Turning brake bobbin of a rope descender, rope 9 to 13 mm. Datum: pivot axis on its rear face; x right, y up, z front.

- Turns on a 12.94 mm bushing; 13.8 mm of height is free, with 0.2 to 0.5 mm of end play.
- The rope comes down on the left, passes underneath and drags it clockwise by up to 40 degrees. It then pinches the rope on a flat face above, which lies 15.1 mm from (0, 43) and faces down, 9 degrees to the left. The face is the end of a 10 mm round bar, with its middle at (-7.3, 28.9) and its rim rounded to 1.5 mm. Gap: at least 13 mm at rest, 2 to 3 mm at the end.
- A 3 mm thick handle on the rear passes 22.5 Nm through an M4 screw at (-16, 9.5) and a 6.4 mm hole at (11.3, -12.1).
- A 5 mm stop pin enters 7.9 mm deep at (-19.7, -4.5).
- A return spring, 18.2 mm inside and 20.2 mm outside, needs 3.4 mm of depth at the rear. Its 1 mm leg sits at (-8.1, -5.5).
- Pinch 6 kN; grit, heat, water. 20,000 a year.

Rope wear and the pinch call for steel, but a solid steel block would be heavy in the hand. Lost-wax casting in 304 stainless steel gives the rope groove and deep pockets in one piece. Bore, height and small holes are machined afterwards.

The round part has a 22.3 mm radius, with a groove 8.5 mm wide and 1.9 mm deep for the rope. The nose has a 5 mm radius at (-18, 12.5). It leaves 13.2 mm at rest and 2.4 mm after 40 degrees.

The pockets open to the front and are 6.5 mm deep, with ribs between them. The rim thickens from 3.3 mm at the front to 5.4 mm at the pocket floor, to make up for the groove outside it.

A 16.5 mm hub bears over the whole 13.5 mm height, with the spring's recess round its rear. A 6 mm dog on the back enters the handle's hole. It stands 35 mm from the screw, so each carries 22,500 / 35 = 640 N.

CAD program (FreeCAD, mm):

```python
"""Cam. Lower bobbin with its braking nose, as machined or as cast."""

import FreeCAD as App
import Part
from FreeCAD import Vector
from math import acos, asin, atan2, cos, degrees, dist, radians, sin

T = 3  # thickness of the handle, which the dog enters
CAM_H = 13.5
PLATE_W = 31
BORE = 13
CAM_ROUND, CAM_HEEL = (-2, -4, 22.3), (11.1, 2.1, 8)
CAM_NOSE = (-18, 12.5, 5)
CAM_WALL, NOSE_WALL, RIB_W, POCKET_R = 3.2, 2.5, 1.8, 1
CAM_FLOOR, FLOOR_R, WALL_GAIN = 7, 0.6, 2.2  # the rim thickens toward the floor, which leaves 3 behind the rope groove
RIBS, HEAD_RIB, HEAD_RIB_W = [-15, -47, -79, -125], 72, 12  # degrees; the wide one runs up to the flat top
CAM_GROOVE_W, CAM_GROOVE_DEPTH, CAM_GROOVE_FROM, CAM_GROOVE_ARC = 8.5, 1.9, 210, 220
HUB_D, SEAT_D, SEAT_DEPTH = 16.5, 22.5, 4.5  # the spring lies round the hub, which bears over the whole height
SCREW = (-16, 9.5)
SCREW_D = 4
DOG_D, DOG_H, DOG_R = 6, T - 0.3, 16.5  # cast on the back, opposite the screw: the two carry the handle's torque
DOG = (DOG_R * cos(radians(RIBS[1])), DOG_R * sin(radians(RIBS[1])))
CAM_STOCK = 0.4  # ground off the front, to hold the end play
TRAVEL = 40  # from the handle at rest to the stop
PIN_D = 5
PIN_R = 20.2
PIN_TIGHT = 0.02
BOSS_D = 9.5
PIN_ANGLE = degrees(acos(-(PLATE_W + PIN_D) / 2 / PIN_R)) + TRAVEL
PIN = (PIN_R * cos(radians(PIN_ANGLE)), PIN_R * sin(radians(PIN_ANGLE)))
COIL_R = 9.6
LEG_R = 2
COIL_START = -134
LEG_HOLE = 1.5


def arcs(circles):
    """Each circle of an outline with the headings (radians) at which the outline meets and leaves it."""
    headings = [atan2(b[1] - a[1], b[0] - a[0]) + asin((a[2] - b[2]) / dist(a[:2], b[:2]))
                for a, b in zip(circles, circles[1:] + circles[:1])]
    for circle, meet, leave in zip(circles, headings[-1:] + headings, headings):
        yield circle, meet, meet + (leave - meet) % radians(360)


def outline(circles, z=0):
    """The closed wire of an outline, at height z."""
    bows = [[Vector(x + r * sin(a), y - r * cos(a), z) for a in (meet, (meet + leave) / 2, leave)]
            for (x, y, r), meet, leave in arcs(circles)]
    edges = []
    for (begin, middle, end), following in zip(bows, bows[1:] + bows[:1]):
        edges += [Part.Arc(begin, middle, end).toShape(), Part.LineSegment(end, following[0]).toShape()]
    return Part.Wire(edges)


def inset(circle, by):
    return (*circle[:2], circle[2] - by)


FRONT_HOLE = (COIL_R * cos(radians(COIL_START)) + LEG_R * sin(radians(COIL_START)),
              COIL_R * sin(radians(COIL_START)) - LEG_R * cos(radians(COIL_START)))


def cam_pockets():
    """The pockets between the cam's ribs."""
    sections = [
        outline([inset(CAM_ROUND, CAM_WALL + gain), inset(CAM_HEEL, CAM_WALL + gain), inset(CAM_NOSE, NOSE_WALL + gain / 4)], z)
        for z, gain in ((CAM_FLOOR, WALL_GAIN), (CAM_H + CAM_STOCK, 0))
    ]
    pockets = Part.makeLoft(sections, True, True)

    # Hub, ribs and pin boss; the seams of the round ones are turned into the wide rib and the rim
    axis = Vector(0, 0, 0), Vector(0, 0, 1)
    hub = Part.makeCylinder(HUB_D / 2, 2 * CAM_H).rotated(*axis, HEAD_RIB)
    boss = Part.makeCylinder(BOSS_D / 2, 2 * CAM_H, Vector(PIN_R, 0, 0)).rotated(*axis, PIN_ANGLE)
    ribs = []
    for angle, wide in [*((angle, RIB_W) for angle in (*RIBS, PIN_ANGLE)), (HEAD_RIB, HEAD_RIB_W)]:
        rib = Part.makeBox(2 * CAM_ROUND[2], wide, 2 * CAM_H, Vector(0, -wide / 2, 0))
        ribs.append(rib.rotated(*axis, angle))
    spokes = hub.multiFuse([*ribs, boss])

    # Upright corners along the hub, ribs and boss, then the floor
    pockets = pockets.cut(spokes)
    corners = [e for e in pockets.Edges if e.BoundBox.ZLength > 1 and e.distToShape(spokes)[0] < 1e-4]
    pockets = pockets.makeFillet(POCKET_R, corners)
    floor = [e for e in pockets.Edges if e.BoundBox.ZMax < CAM_FLOOR + 0.1]
    return pockets.makeFillet(FLOOR_R, floor)


machined = True

x, y, r = CAM_ROUND
groove_r = (CAM_GROOVE_W ** 2 / 4 + CAM_GROOVE_DEPTH ** 2) / (2 * CAM_GROOVE_DEPTH)
cam = Part.Face(outline([CAM_ROUND, CAM_HEEL, CAM_NOSE])).extrude(Vector(0, 0, CAM_H if machined else CAM_H + CAM_STOCK))

# Rope groove round the underside; it runs out along its tangent below the nose
sweep_r = r - CAM_GROOVE_DEPTH + groove_r
groove = Part.makeTorus(sweep_r, groove_r, Vector(x, y, CAM_H / 2), Vector(0, 0, 1), 0, 360, CAM_GROOVE_ARC)
runout = Part.makeCylinder(groove_r, r, Vector(x + sweep_r, y, CAM_H / 2), Vector(0, -1, 0))
for cutter in (groove, runout):
    cam = cam.cut(cutter.rotated(Vector(x, y, 0), Vector(0, 0, 1), CAM_GROOVE_FROM))

cam = cam.cut(cam_pockets())

seat = Part.makeCylinder(SEAT_D / 2, SEAT_DEPTH).cut(Part.makeCylinder(HUB_D / 2, SEAT_DEPTH))
seat = seat.makeFillet(FLOOR_R, [e for e in seat.Edges if e.BoundBox.ZMin > SEAT_DEPTH - 0.1])
cam = cam.cut(seat)

cam = cam.fuse(Part.makeCylinder(DOG_D / 2, DOG_H, Vector(*DOG, -DOG_H)))

holes = [((0, 0), BORE if machined else BORE - 1.2)]
if machined:
    holes += [(SCREW, SCREW_D), (PIN, PIN_D - PIN_TIGHT), (FRONT_HOLE, LEG_HOLE)]
for at, d in holes:
    cam = cam.cut(Part.makeCylinder(d / 2, CAM_H + 2 * T, Vector(*at, -T)))

result = cam
Part.show(result)
```
